A robot track runs on two profile rails, each on top of a welded steel tube 100 mm wide with 5 mm walls and 10 mm corner radii. We need the piece that joins rail to tube and keeps the rail straight; three stand in line under each rail with their middles 800 mm apart, which makes 360 a year. The rail is 34 wide, centred on the tube, its underside 12 above the tube, and it is held by M8 screws at 80 pitch, the first 40 each side of the piece's middle. The guide blocks are 70 wide over the rail's foot and pass 6.5 above its underside; one block can press with 37 kN or lift with 33 kN in an emergency stop.

The rail needs a true seat, a straight edge to lie against and a way for 37 kN into the tube's walls.

- **Width:** 100, the same as the tube, so it can be welded unbroken into both corners. A narrower pad would load the 5 mm skin between the walls.
- **Material and process:** S235 flat bar, which welds easily. Seat and shoulder are milled after welding, so that weld distortion is cut away.
- **Shoulder:** 10 wide and 4 above the seat, starting 17 from the middle, where the rail's side lies. It stays 2.5 under the passing guide block.
- **Threads:** ten M8 go through the full 12 mm.
- **Length:** 796, which leaves 4 between neighbours. The joint falls midway between two rail screws.

CAD program (build123d, mm):

```python
"""Rail pad. As wide as the beam, and welded into both its corners, so that the rail's load goes straight into the webs."""

from typing import NamedTuple
from build123d import *

PITCH = {5: 0.8, 6: 1, 8: 1.25, 10: 1.5, 12: 1.75, 16: 2, 20: 2.5, 24: 3}  # ISO 261 coarse
BEAM_W = 100
RAIL_W = 34
RAIL_PITCH = 80
RAIL_SCREW_XS = [RAIL_PITCH * (k - 16.5) for k in range(34)]
PAD_L = 796
PAD_H = 16
PAD_SEAT = 12
PAD_SHOULDER = 10
DOWN = (0, 0, -1)
ON = (Align.CENTER, Align.CENTER, Align.MIN)


class Holes(NamedTuple):
    """A pattern of like holes: their mouths, the way they run, and how they are finished."""

    spots: list
    along: tuple
    d: float
    depth: float
    kind: str = "plain"  # or tapped, reamed
    blind: bool = False
    head: tuple = ()  # counterbore: diameter, depth
    sink: float = 0  # diameter of a 90 degree countersink
    fine: float = 0  # pitch, if not coarse

    @property
    def pitch(self):
        return self.fine or PITCH[self.d]

    @property
    def drill(self):
        return {"plain": lambda: self.d, "tapped": lambda: round(self.d - self.pitch, 1), "reamed": lambda: round(self.d - 0.2, 1)}[self.kind]()

    @property
    def drilled(self):
        """Depth of the drill's full diameter."""
        return self.depth + (3 * self.pitch if self.kind == "tapped" else 2) * self.blind


def facing(spot, way):
    """The place at spot whose z points that way."""
    return Plane(spot, z_dir=way).location


def pair(pitch):
    return (-pitch / 2, pitch / 2)


def block(xs, ys, zs, mode=Mode.ADD):
    with Locations((min(xs), min(ys), min(zs))):
        Box(*(abs(b - a) for a, b in (xs, ys, zs)), align=Align.MIN, mode=mode)


def drill(*patterns):
    """Cuts hole patterns into the part that is being built."""
    for holes in patterns:
        with Locations(*(facing(spot, holes.along) for spot in holes.spots)):
            Cylinder(holes.d / 2, holes.depth, align=ON, mode=Mode.SUBTRACT)
            if holes.blind:
                Cylinder(holes.drill / 2, holes.drilled, align=ON, mode=Mode.SUBTRACT)
            if holes.head:
                Cylinder(holes.head[0] / 2, holes.head[1], align=ON, mode=Mode.SUBTRACT)
            if holes.sink:
                Cone(holes.sink / 2, holes.d / 2, (holes.sink - holes.d) / 2, align=ON, mode=Mode.SUBTRACT)


RAIL_PAD_HOLES = [Holes([(x, 0, PAD_SEAT) for x in RAIL_SCREW_XS if abs(x) < PAD_L / 2], DOWN, 8, PAD_SEAT, "tapped")]

with BuildPart() as pad:
    Box(PAD_L, BEAM_W, PAD_SEAT, align=ON)
    block(pair(PAD_L), (RAIL_W / 2, RAIL_W / 2 + PAD_SHOULDER), (0, PAD_H))  # the shoulder that sets the rail straight
    drill(*RAIL_PAD_HOLES)

result = pad.part
```
